Floor for a mobile robot's electrics. Datum: the robot's middle, y rearward.

- Lies on a steel deck 328 mm wide and 275 above the floor, with M6 threads at (±85, -290), (±136, -190), (±136, 230).
- Body above and below: 1,000 x 780 mm, corners on a 528 radius. The upper covers hang from this part's rim.
- Carries four servo drivers, a controller, switchgear and small units, about 10 kg, mostly outside the deck. The drivers need cooling.
- Standing through it: three lift screws, 108 mm round, on a 130 radius at 90, 210 and 330 degrees; three guides, 80 round, on a 232 radius at the same angles; the belt round the screws; its motor plate, 150 x 96, at (0, -215), with a tension screw ahead of it.
- Twelve cover screws lie below, at (±130, -476), (±155, 476), (±365, ±250) and (±365, ±335).
- Cables come up from below in eight places: beside the deck at (±118, -250), (±212, 10) and (±92, 276), and through 44 mm holes in it at (±122, 85).
- Laser scanners look out 40 mm underneath.
- 200 a year.

One flat sheet does it: nothing may hang into the scanners' view, so folded stiffeners underneath are out. The sheet reaches some 225 mm beyond the deck at each side and has to carry units and covers there. I take 6 mm 5052 aluminium. It spreads the drivers' heat, weighs about a third of the same plate in steel, and is thick enough for M4 threads of eight turns, so no nuts are needed below.

The laser cuts the outline 1 mm inside the body's, with one joined opening for screws, guides, belt and motor plate. An 11 mm slot ahead of the motor lets a hex key reach the belt's tension screw without lifting the tray.

Eight 34 mm holes take the cable grommets. Twelve 11 mm holes stand over the lower covers' screws, so a driver passes through and those covers come off with the electrics in place. The sheet is then tapped and powder coated.

The part in FreeCAD (millimetres):

```python
"""Tray. The ceiling of the gap that the scanners look through; it carries the electrics and spreads their heat. Its underside, on the deck, is z = 0."""

import math
import FreeCAD as App
import Part
from FreeCAD import Vector

LENGTH, WIDTH, TURNING_R = 1000, 780, 528
NOSE_BLEND_R = 150
CORNER_R = 25
WALL = 4
NOSE_POST = (130, 476)
SIDE_POST_X, SIDE_POST_YS = 365, (250, 335)  # the lower covers' side screws, 25 in from the body's sides
TAIL_POST = (155, 476)
ACCESS_HOLE = 11
SIDE_SCREW_Y = 290
BRACKET_HOLE_BACK = 26
NOSE_FOOT_PITCH = 150
SIDE_FOOT_PITCH = 24
THICK = 12
LUG, LUG_Y, KEY_SLOT = (30, 14), -273, (11, 76)  # the slot in the tray takes a hex key's short arm
SCREW_R = 130
HOUSING_FLANGE_D = 108
LIFT_MOTOR_Y = -215
MOTOR_PLATE = (150, 96, 10)
GUIDE_R = 232
GUIDE_FLANGE_D = 80
TRAY_T = 6
TRAY_INSET = 1
GROMMET_HOLE = 34
BATTERY_WAY = (92, 276)
DRIVER_X = 315
DRIVER_YS = (-5, 155)
DRIVER_GRID = (56, 136)
CONTROLLER_Y = -400
CONTROLLER_GRID = (184, 80)
CASE_AT = (305, -160)
CASE_GRID = (46, 112)
BOARD_AT = (-245, -335)
BOARD_GRID = (120, 70)
SPEAKER_AT, SPEAKER_GRID, ANTENNA_AT, ANTENNA_PITCH = (215, -385), 56, (300, -320), 60
RAIL_Y = 395
RAIL_PITCH = 215
SADDLE_AT = [(365, -170), (365, 75), (213.5, 275)]
CLEAR = {3: 3.4, 4: 4.5, 5: 5.5, 6: 6.6, 8: 9, 10: 11}
SIDES = (-1, 1)


def polar(r, angle):
    return (r * math.cos(math.radians(angle)), r * math.sin(math.radians(angle)))


def circle_of(d, count, start=0, at=(0, 0)):
    return [(at[0] + x, at[1] + y) for x, y in (polar(d / 2, start + 360 * k / count) for k in range(count))]


def grid(across, along, at=(0, 0)):
    return [(at[0] + i * across / 2, at[1] + j * along / 2) for j in SIDES for i in SIDES]


def pair(x, y):
    return [(-x, y), (x, y)]


LIFT_ANGLES = (90, 210, 330)
SCREWS = [polar(SCREW_R, a) for a in LIFT_ANGLES]
GUIDES = [polar(GUIDE_R, a) for a in LIFT_ANGLES]
BELT_CORNERS = [SCREWS[0], SCREWS[1], (0, LIFT_MOTOR_Y), SCREWS[2]]
FRONT_POSTS = [*pair(NOSE_POST[0], -NOSE_POST[1]), *(p for y in SIDE_POST_YS for p in pair(SIDE_POST_X, -y))]
REAR_POSTS = [*pair(*TAIL_POST), *(p for y in SIDE_POST_YS for p in pair(SIDE_POST_X, y))]
TRAY_HOLES = [*pair(85, -290), *pair(136, -190), *pair(136, 230)]
DECK_WAYS = pair(122, 85)
GROMMETS = [*pair(118, -250), *DECK_WAYS, *pair(212, 10), *pair(*BATTERY_WAY)]
DRIVERS = [(s * DRIVER_X, y) for y in DRIVER_YS for s in SIDES]
SADDLES = [p for at in SADDLE_AT for p in pair(*at)]
UNIT_HOLES = [*SADDLES, *(p for at in DRIVERS for p in grid(*DRIVER_GRID, at)), *grid(*CONTROLLER_GRID, (0, CONTROLLER_Y)),
              *grid(SPEAKER_GRID, SPEAKER_GRID, SPEAKER_AT), *circle_of(ANTENNA_PITCH, 2, 90, ANTENNA_AT), *(p for at in pair(*CASE_AT) for p in grid(*CASE_GRID, at))]
RAIL_HOLES = [(k * RAIL_PITCH, RAIL_Y) for k in (-1, 0, 1)]
BOARD_HOLES = grid(*BOARD_GRID, BOARD_AT)
FOOT_HOLES = [*grid(NOSE_FOOT_PITCH, LENGTH - 2 * (WALL + BRACKET_HOLE_BACK)),
              *(p for s in SIDES for p in grid(WIDTH - 2 * (WALL + BRACKET_HOLE_BACK), SIDE_FOOT_PITCH, (0, s * SIDE_SCREW_Y)))]


def holes(points, d, z0, z1):
    return [Part.makeCylinder(d / 2, z1 - z0, Vector(x, y, z0)) for x, y in points]


def spot(at, r, angle):
    """The point that lies r from at, in the direction of angle."""
    x, y = polar(r, angle)
    return Vector(at[0] + x, at[1] + y, 0)


def hull(corners, r):
    """A face that lies r outside the corners, which run anticlockwise; two corners give a slot."""
    edges = []
    for a, b, c in zip(corners, corners[1:] + corners[:1], corners[2:] + corners[:2]):
        heading = math.degrees(math.atan2(b[1] - a[1], b[0] - a[0]))
        turn = (math.degrees(math.atan2(c[1] - b[1], c[0] - b[0])) - heading) % 360
        out = heading - 90
        edges.append(Part.LineSegment(spot(a, r, out), spot(b, r, out)).toShape())
        edges.append(Part.Arc(spot(b, r, out), spot(b, r, out + turn / 2), spot(b, r, out + turn)).toShape())
    return Part.Face(Part.Wire(edges))


def rounded_rectangle(width, height, r, at):
    a, b, c, d = grid(width - 2 * r, height - 2 * r, at)
    return hull([a, b, d, c], r)


def plan(inset):
    """The body seen from above: its turning circle, flattened at the ends and sides."""
    r, nose_r, corner_r = TURNING_R - inset, NOSE_BLEND_R - inset, CORNER_R - inset
    nose_y = LENGTH / 2 - inset - nose_r
    nose = (math.sqrt((r - nose_r) ** 2 - nose_y ** 2), nose_y)
    corner_x = WIDTH / 2 - inset - corner_r
    corner = (corner_x, math.sqrt((r - corner_r) ** 2 - corner_x ** 2))
    a = math.degrees(math.atan2(corner[1], corner[0]))
    b = math.degrees(math.atan2(nose[1], nose[0]))

    # one quarter, from the side to the end: corner, turning circle, nose blend
    quarter = [spot(corner, corner_r, 0), spot(corner, corner_r, a / 2), spot(corner, corner_r, a),
               spot((0, 0), r, (a + b) / 2),
               spot(nose, nose_r, b), spot(nose, nose_r, (b + 90) / 2), spot(nose, nose_r, 90)]
    quarters = [quarter,
                [Vector(-v.x, v.y, 0) for v in reversed(quarter)],
                [Vector(-v.x, -v.y, 0) for v in quarter],
                [Vector(v.x, -v.y, 0) for v in reversed(quarter)]]
    edges = []
    for q, following in zip(quarters, quarters[1:] + quarters[:1]):
        edges += [Part.Arc(q[i], q[i + 1], q[i + 2]).toShape() for i in (0, 2, 4)]
        edges.append(Part.LineSegment(q[-1], following[0]).toShape())
    return Part.Face(Part.Wire(edges))


key_y = LUG_Y - THICK - 10
key_reach = (KEY_SLOT[1] - KEY_SLOT[0]) / 2
openings = [
    hull(BELT_CORNERS, HOUSING_FLANGE_D / 2 + 6),
    *(hull([screw, guide], (GUIDE_FLANGE_D + 6) / 2) for screw, guide in zip(SCREWS, GUIDES)),
    rounded_rectangle(MOTOR_PLATE[0] + 10, MOTOR_PLATE[1] + 16, 8, (0, LIFT_MOTOR_Y)),
    rounded_rectangle(LUG[0] + 24, 48, 8, (0, LUG_Y)),
    hull([(0, key_y - key_reach), (0, key_y + key_reach)], KEY_SLOT[0] / 2),
]

up = Vector(0, 0, TRAY_T)
tray = plan(TRAY_INSET).extrude(up)
for opening in openings:
    tray = tray.cut(opening.extrude(up))
tray = tray.cut([
    *holes(GROMMETS, GROMMET_HOLE, 0, TRAY_T),
    *holes(TRAY_HOLES, CLEAR[6], 0, TRAY_T),
    *holes(FRONT_POSTS + REAR_POSTS, ACCESS_HOLE, 0, TRAY_T),
    *holes([SPEAKER_AT, *circle_of(32, 6, 0, SPEAKER_AT)], 9, 0, TRAY_T),
    *holes(UNIT_HOLES + RAIL_HOLES + FOOT_HOLES, 4, 0, TRAY_T),
    *holes(BOARD_HOLES, 3, 0, TRAY_T),
])

result = tray.removeSplitter()
Part.show(result)
```
